A small servo drives a strain wave reducer in a robot's wrist. Design the piece between them; we need 120 a year. Measure from the reducer's upper face, on its axis.

The reducer is Ø110, with an O-ring of 90 inside diameter and 1.5 cord let into that face. Twelve M4 screws on Ø102, the first at 0°, run down through your piece and the reducer into the arm. The arm's side walls leave 118 between them.

The motor has a 60 mm square flange, a pilot of Ø50, 3 high, and four M5 screws on Ø70 at 45°. The wave generator on its shaft is Ø60, reaches 47 below the motor's face and must end at -32. It runs true only if motor and reducer share an axis. The reducer holds grease. The motor comes out upward for service.

The wave generator fixes the motor's face at 47 - 32 = 15 mm above the reducer. To centre the two units on each other, the piece laps 2 mm down over the reducer's rim with a Ø110.03 recess, and takes the motor's pilot in a Ø50.03 bore. It is 17 mm high in all.

Both fits are turned, in 6061-T6. The outside is Ø116: a 3 mm rim round the reducer, and 1 mm from each arm wall. The flat bottom of the recess presses on the O-ring.

The flange is 8 mm high at its rim and 6 mm thick over the recess, where it has twelve Ø4.5 holes. A Ø84 boss carries the motor's corners and leaves 5.5 mm beside the M4 heads. The M5 threads are 12 mm deep and end 3 mm above the recess, which keeps the grease in. The piece is anodised.

The Ø60 wave generator doesn't pass the Ø50.03 bore, so for service the motor comes out upward together with this piece, once the twelve M4 screws are out. They hold the reducer too: prop what hangs from it first.

The part in build123d (millimetres):

```python
"""Wrist motor adapter. z = 0 is the lower edge of its rim, 2 below the reducer's upper face."""

import math
from build123d import *

def sin(angle):
    return math.sin(math.radians(angle))


def cos(angle):
    return math.cos(math.radians(angle))


def polar(r, angle, about=(0, 0)):
    return (about[0] + r * cos(angle), about[1] + r * sin(angle))


def bolt_circle(d, count, start=0, about=(0, 0)):
    return [polar(d / 2, start + k * 360 / count, about) for k in range(count)]


CLEAR = {3: 3.4, 4: 4.5, 5: 5.5, 6: 6.6, 8: 9, 10: 11, 12: 13.5, 14: 15.5}  # ISO 273 medium
FIT = 0.03
SMALL_PILOT = 50
SMALL_PCD = 70
SMALL_HOLES = bolt_circle(SMALL_PCD, 4, 45)
RECESS = 2  # depth of a locating recess
WAVE_D = 110
WAVE_CASE_HOLES = bolt_circle(102, 12)
WRIST_ADAPTER_D = 116
WRIST_ADAPTER_H, WRIST_ADAPTER_FLANGE, WRIST_ADAPTER_BOSS, WRIST_ADAPTER_TAP = 17, 8, 84, 12
HIGH = (Align.CENTER, Align.CENTER, Align.MAX)


def holes(points, d, on=Plane.XY, depth=None):
    """Holes square to a plane: right through, or depth deep under it."""
    with Locations(on), Locations(*points):
        if depth:
            Cylinder(d / 2, depth, align=HIGH, mode=Mode.SUBTRACT)
        else:
            Hole(d / 2)


def level(z):
    return Plane.XY.offset(z)


def broken(*corners):
    """The corners (r, z) of a turned section; a third number chamfers that corner."""
    points = []
    for k, (r, z, *size) in enumerate(corners):
        for other in (corners[k - 1], corners[(k + 1) % len(corners)]) if size else ():
            share = size[0] / math.dist((r, z), other[:2])
            points.append((r + (other[0] - r) * share, z + (other[1] - z) * share))
        points += [] if size else [(r, z)]
    return points


def section(points):
    """Half of a round piece's section, to be revolved about z."""
    with BuildSketch(Plane.XZ) as s:
        Polygon(*points, align=None)
    return s.sketch


def adapter_section(d, flange, boss, height, bore, collar, recess):
    """A motor adapter: a recess for the reducer's collar below, the motor's pilot bore above."""
    return broken(((collar + FIT) / 2, 0, 0.5), (d / 2, 0, 0.5), (d / 2, flange, 0.5), (boss / 2, flange), (boss / 2, height, 1), ((bore + FIT) / 2, height, 0.5), ((bore + FIT) / 2, recess, 0.5), ((collar + FIT) / 2, recess))


WRIST_ADAPTER = adapter_section(WRIST_ADAPTER_D, WRIST_ADAPTER_FLANGE, WRIST_ADAPTER_BOSS, WRIST_ADAPTER_H, SMALL_PILOT, WAVE_D, RECESS)

with BuildPart() as p:
    revolve(section(WRIST_ADAPTER), Axis.Z)
    holes(WAVE_CASE_HOLES, CLEAR[4])
    holes(SMALL_HOLES, 5, level(WRIST_ADAPTER_H), WRIST_ADAPTER_TAP)

result = p.part
```
